Each low-voltage coil of a 1,000 kVA transformer is wound from aluminium foil, 600 mm wide. This lead takes the current from the foil's outer end to the copper star bar. Distances are from the limb's axis, heights from the coil's foot.

- Coil: 630 mm high, with an upright recess 80 mm wide, from 202 to 212 mm.
- Star bar: its near face is at 387 mm. The joint is centred at height 910 mm, with four M12 bolts on a 40 mm square.
- An insulator braces the lead against the phase lead. Its end, threaded M10, is at 377 mm and height 795 mm.
- On its way out the lead must pass over the high-voltage coil, which is 630 mm high, and under the phase lead, whose underside is at 672 mm.
- 1,391 A without a break; 19 kA in a fault.
- Air up to +50 °C.
- 360 a year.

The foil is aluminium, so the lead is too: the two can be welded. Grade 1350 conducts best. The blank is laser cut and bent twice.

The section is 80 × 10, which gives 1,391 / 800 = 1.7 A/mm². Across two bolt holes, 53 × 10 remain, or 2.6 A/mm² over a short length.

The lower leg runs the coil's full 630 height in its recess, so the foil can be welded to it over its whole width. The level part lies between 645 and 655, with 15 to the high-voltage coil below and 17 to the phase lead above. The upper leg then rises to the star bar. Both bends have an inside radius of 20, twice the thickness.

The palm has four 13.5 holes, and the brace an 11 hole. Only the palm is tinned, as it meets copper there. The shank is insulated after welding, because the phase lead is so close.

CAD program (FreeCAD, mm):

```python
"""Neutral lead. x = 0 is the limb's axis; z = 0 is the floor under the transformer, 385 below the coil's foot."""

import FreeCAD as App
import Part
from FreeCAD import Vector

RIGHT = Vector(1, 0, 0)
BACK = Vector(0, 1, 0)

CLEAR = {6: 6.6, 8: 9, 10: 11, 12: 13.5, 16: 17.5}
CORE_STEPS = [(200, 186), (180, 234), (150, 274), (110, 300), (60, 314)]  # strip width and stack over it
CORE_Z = 700
TIE_T = 10
CLAMP_W = 80
CLAMP_X = CORE_STEPS[-1][1] / 2 + TIE_T
CLAMP_TIP = CLAMP_X + CLAMP_W
COIL_H, COIL_FLAT = 630, 130  # the coils are two half rounds, COIL_FLAT apart
COIL_Z = CORE_Z - COIL_H / 2
LV_RADII = (112, 147)
LEAD_Z = 1295
BRACE_Z = 1180
BAR_W, BAR_T, LAP = 80, 10, 40  # bar end 80: four holes of 13.5 on a square of LAP
STANDOFF_L = 60
PHASE_X = CLAMP_TIP + STANDOFF_L + BAR_T / 2
NEUTRAL_X = PHASE_X + STANDOFF_L + BAR_T


def fillet_corners(shape, corners, radius):
    """Rounds the edges across the bar whose middles are at the corners."""
    edges = [e for e in shape.Edges if any((e.CenterOfMass - c).Length < 1e-4 for c in corners)]
    return shape.makeFillet(radius, edges)


def lead(inner_x, crank, outer_x):
    """A flat bar, cranked outwards above the coil, with its brace hole."""
    z = COIL_Z + COIL_H + crank
    top = LEAD_Z + BAR_W / 2
    t = BAR_T / 2
    points = [
        Vector(inner_x - t, 0, COIL_Z),
        Vector(inner_x - t, 0, z + t),
        Vector(outer_x - t, 0, z + t),
        Vector(outer_x - t, 0, top),
        Vector(outer_x + t, 0, top),
        Vector(outer_x + t, 0, z - t),
        Vector(inner_x + t, 0, z - t),
        Vector(inner_x + t, 0, COIL_Z),
    ]
    section = Part.Face(Part.makePolygon(points + points[:1]))
    section.translate(BACK * (-BAR_W / 2))
    bar = section.extrude(BACK * BAR_W)

    inside = 2 * BAR_T
    bar = fillet_corners(bar, [points[2], points[6]], inside)
    bar = fillet_corners(bar, [points[1], points[5]], inside + BAR_T)

    return bar.cut(Part.makeCylinder(CLEAR[10] / 2, 2 * BAR_T, Vector(outer_x - BAR_T, 0, BRACE_Z), RIGHT))


# Middle plane of the finish bar in the foil winding
finish_x = COIL_FLAT / 2 + LV_RADII[1] - BAR_T / 2
bar = lead(finish_x, 20, NEUTRAL_X)

# The four bolt places of the bar joint
lap_holes = [
    Part.makeCylinder(CLEAR[12] / 2, 2 * BAR_T, Vector(NEUTRAL_X - BAR_T, y, LEAD_Z + dz), RIGHT)
    for y in (-LAP / 2, LAP / 2)
    for dz in (-LAP / 2, LAP / 2)
]

result = bar.cut(lap_holes)
Part.show(result)
```
